An undriven wheel of a rail cart is fixed to a short axle that turns with it. Datum: the wheel's middle, outward positive.

- Wheel: bore 70, hub 72 long, with a 20 x 12 x 63 parallel key. Its flange is on the inner side, so the rail pushes the wheel inward.
- Two spherical roller bearings, 55 x 100 x 25, start 57 from the datum on each side. The axle must hold their inner rings both ways.
- A seal for a 70 mm shaft runs between hub and bearing on each side.
- End covers leave room up to 90 from the datum.

Wheel load is 24.6 kN, with 2.5 kN sideways at a radius of 125. It turns at 27 rpm, in dust. We make 120 a year.

C45 bar, turned, with the seats ground, suits a slow axle of this size. It is 176 long and nearly symmetrical.

The wheel seat is 70.08, a press fit in the 70 bore, with the keyway in its middle. An 80 mm collar, 3 wide, stands against the hub's inner face. The rail pushes the wheel that way, so side force goes into solid metal and not into the fit. The wheel is pressed on from outside.

Beyond the hub the axle is 70 for the seals, then steps to 55.02 at 57 from the middle. That shoulder holds each bearing on one side. A circlip in a 52 mm groove, right behind the 25 mm ring, holds it on the other.

The hub spreads the load, so bending reaches about 0.8 kN m with the side force. Counting only the 62.5 mm left under the keyway, that is 33 MPa. At the bearing shoulder it is about 11 MPa.

The model, in CadQuery:

```python
"""Idle axle."""

import cadquery as cq

HUB_L = 72
WHEEL_BORE, PRESS, LEAD_IN = 70, 0.08, 1
WHEEL_KEY = (20, 12, 63, 7.5, 4.9)  # DIN 6885: width, height, length, depth in the shaft, depth in the hub
BEARING_D = 55
BEARING_W = 25
BEARING_AT = 57
JOURNAL = BEARING_D + 0.02  # m6
COLLAR_D = 80
COLLAR_W = 3
AXLE_END = 88
GROOVE_D = 52
GROOVE_W = 2.15


def turned(outline):
    """A solid of revolution about Z from (radius, z) corners."""
    return cq.Workplane("XZ").polyline(outline).close().revolve(360, (0, 0, 0), (0, 1, 0))


def keyway(key, diameter, middle):
    """The closed slot of a key, on the +X side of a shaft along Z."""
    width, height, length, deep, _ = key
    return (
        cq.Workplane("YZ")
        .workplane(offset=diameter / 2 - deep)
        .center(0, middle)
        .slot2D(length, width, 90)
        .extrude(height)
    )


def shaft_outline(start, steps):
    """(radius, z) corners of a shaft from its steps (diameter, where it ends), with a lead-in at each end and wherever it rises by more than that."""
    corners, sizes = [], [0, *(d for d, _ in steps), 0]
    for before, (d, end), after in zip(sizes, steps, sizes[2:]):
        r = d / 2
        corners += [(r - LEAD_IN, start), (r, start + LEAD_IN)] if d - before > 2 * LEAD_IN else [(r, start)]
        corners += [(r, end - LEAD_IN), (r - LEAD_IN, end)] if d - after > 2 * LEAD_IN else [(r, end)]
        start = end
    return corners


def shaft(start, steps, grooves, keyways):
    part = turned([(0, start), *shaft_outline(start, steps), (0, steps[-1][1])])
    for low in grooves:
        ring = (
            cq.Workplane("XY")
            .workplane(offset=low)
            .circle(BEARING_D / 2 + 1)
            .circle(GROOVE_D / 2)
            .extrude(GROOVE_W)
        )
        part = part.cut(ring)
    for slot in keyways:
        part = part.cut(keyway(*slot))
    return part


CLIP_AT = BEARING_AT + BEARING_W
AXLE_MIDDLE = [(JOURNAL, -BEARING_AT), (WHEEL_BORE, -HUB_L / 2 - COLLAR_W), (COLLAR_D, -HUB_L / 2), (WHEEL_BORE + PRESS, HUB_L / 2), (WHEEL_BORE, BEARING_AT), (JOURNAL, AXLE_END)]
AXLE_GROOVES = (-CLIP_AT - GROOVE_W, CLIP_AT)
IDLE_AXLE = (-AXLE_END, AXLE_MIDDLE, AXLE_GROOVES, [(WHEEL_KEY, WHEEL_BORE, 0)])

result = shaft(*IDLE_AXLE)
```
